- Seals the opening behind a robot base's connector plate against coolant mist, to IP65.
- The opening in the cast face is 112 × 60 mm with 10 mm corners. Round it runs a flat ledge 4 mm wide and 1 mm below the face, so the recess measures 120 × 68 mm with 14 mm corners.
- A rigid flat plate closes the opening and lies metal to metal on the face outside the recess. Four M4 screws hold it, at ±50 mm across and ±37.5 mm up from the opening's centre.
- The air inside can rise 0.1 bar above the room's.
- The plate comes off for service, and the seal must not need setting by feel.
- 500 a year.

The plate stops on metal, so the seal's squeeze depends only on its thickness and the 1 mm ledge. I use closed-cell foam, 1.5 mm thick: shut, it is pressed by a third, however hard the screws are turned. Foam is soft enough for four screws to close it evenly.

The ring follows the opening, 112 × 60 mm inside with 10 mm corners. Its band is 3.5 mm wide, which makes it 119 × 67 mm outside. That leaves 0.5 mm to the recess wall all round, so the foam can spread without being pinched under the plate. The screws stand outside the recess, so the band needs no holes.

It is a flat ring of constant width, so a steel-rule die cuts it from sheet in one stroke, and such a die is cheap enough for 500 a year.

The model, in OpenSCAD:

```openscad
// Connector gasket.

$fn = 96;

GASKET_SHEET = 1.5;
GASKET_BAND = 3.5;
INLET_WINDOW = [112, 60];
WINDOW_RADIUS = 10;

module rounded(width, height, radius) {
    offset(r = radius)
        square([width - 2 * radius, height - 2 * radius], center = true);
}

module window_gasket(width, height) {
    linear_extrude(GASKET_SHEET)
        difference() {
            rounded(width + 2 * GASKET_BAND, height + 2 * GASKET_BAND, WINDOW_RADIUS + GASKET_BAND);
            rounded(width, height, WINDOW_RADIUS);
        }
}

window_gasket(INLET_WINDOW[0], INLET_WINDOW[1]);
```
